Each wheel of a small robot hangs in a fork that turns about a vertical axis. This gear turns the fork. Heights are from the upper face of the fork bearing's inner ring.

- Mesh with a steel pinion of module 1.5 and 25 teeth, 78.75 mm from the axis.
- Pass on 3 N m, 6 at peak.
- Sit on the fork's 35 mm spigot, which ends at +1.2 mm and has four M3 threads on a 26 mm circle.
- Clamp the bearing's inner ring, 35 to 38.8 mm in diameter.
- Let a 16 mm slip ring through the middle.
- Clear the fixed plate at -0.5 mm, its boss of 53 mm diameter and 43 mm bore up to +2 mm, a bridge at +6 mm, and posts from radius 62.5 mm outward.
- Light; greased, in a closed body.
- 75 a year.

The centre distance and the pinion leave one answer: 2 x 78.75 / 1.5 - 25 = 80 teeth, with a tip radius of 61.5 mm, 1 mm inside the posts.

There are only 6.5 mm between plate and bridge, so the rim is 5 mm wide, from +0.2 to +5.2. Peak tooth force is 6 / 0.06 = 100 N. Over 5 mm of module 1.5 that is about 31 MPa at the root, so 7075 is strong enough. Hard anodising protects the teeth against the steel pinion.

A narrow lip fits round the spigot and stands on the inner ring. The gear's middle stays 0.2 mm above the spigot, so the four countersunk screws clamp the ring. A recess passes over the plate's boss with 0.6 mm to spare. The slip ring has a 17 mm bore.

Six 22 mm windows save weight and leave 5 mm of rim under the teeth. The blank is turned, milled and then hobbed.

CAD program (CadQuery, mm):

```python
"""Steering gear. z = 0 is the floor under the wheel; the upper face of the bearing's inner ring is at z = 85."""

import cadquery as cq
from math import acos, cos, degrees, pi, radians, sin, tan


def polar(radius, angle):
    return radius * cos(radians(angle)), radius * sin(radians(angle))


CLEAR = {2: 2.4, 2.5: 2.9, 3: 3.4, 4: 4.5, 5: 5.5, 6: 6.6}
SINK = 2.24  # ISO 10642: head over thread
LEAD = 0.4  # lead-in chamfer
SLIP = 0.05
THIN_BEARING = (35, 47, 7)  # 6807
SHOULDER_D = 38.4
TURN_Z = 78
SEAT_BOSS = 53
SEAT_TOP = 87
STEER_M = 1.5
STEER_TEETH = 80
GEAR_Z, GEAR_W, GEAR_WINDOW = 85.2, 5, 22
SLIP_RING = (16, 27)


def teeth(plane, module, count, backlash):
    """The outline of an involute gear of 20 degrees; the teeth run clockwise from the first."""
    pitch = module * count / 2
    base, tip, root = pitch * cos(radians(20)), pitch + module, pitch - 1.25 * module
    involute = lambda r: tan(acos(min(base / r, 1))) - acos(min(base / r, 1))
    half = lambda r: degrees((pi * module - 2 * backlash) / 4 / pitch + involute(pitch) - involute(r))
    middle, step = (root + tip) / 2, 360 / count
    gear = plane.moveTo(*polar(root, half(root)))
    for k in range(count):
        a = -k * step
        if k:
            gear = gear.lineTo(*polar(root, a + half(root)))
        gear = (
            gear.threePointArc(polar(middle, a + half(middle)), polar(tip, a + half(tip)))
            .lineTo(*polar(tip, a - half(tip)))
            .threePointArc(polar(middle, a - half(middle)), polar(root, a - half(root)))
        )
    return gear.close()


SPIGOT_TOP = TURN_Z + THIN_BEARING[2] + 1.2


def make_steering_gear():
    top, hub, way = GEAR_Z + GEAR_W, TURN_Z + THIN_BEARING[2], SLIP_RING[0] / 2 + 0.5
    pilot, recess, web = (THIN_BEARING[0] + SLIP) / 2, SEAT_BOSS / 2 + 1, SEAT_TOP + 0.6
    underside = cq.Workplane("XY", origin=(0, 0, GEAR_Z))
    shoulder = cq.Workplane("XY", origin=(0, 0, hub))
    gear = teeth(underside, STEER_M, STEER_TEETH, 0.06 * STEER_M).extrude(GEAR_W)
    return (
        gear.cut(underside.circle(recess).extrude(web - GEAR_Z, combine=False))
        .union(shoulder.circle(SHOULDER_D / 2).extrude(web - hub, combine=False))
        .cut(shoulder.circle(pilot).extrude(SPIGOT_TOP + 0.2 - hub, combine=False))
        .faces(">Z").workplane(origin=(0, 0, top))
        .cskHole(2 * way, 2 * (way + LEAD), 90)
        .faces(">Z").workplane(origin=(0, 0, top))
        .polarArray(13, 45, 360, 4)
        .cskHole(CLEAR[3], SINK * 3, 90)
        .faces(">Z").workplane(origin=(0, 0, top))
        .polarArray(42, 0, 360, 6)
        .hole(GEAR_WINDOW)
    )


result = make_steering_gear()
```
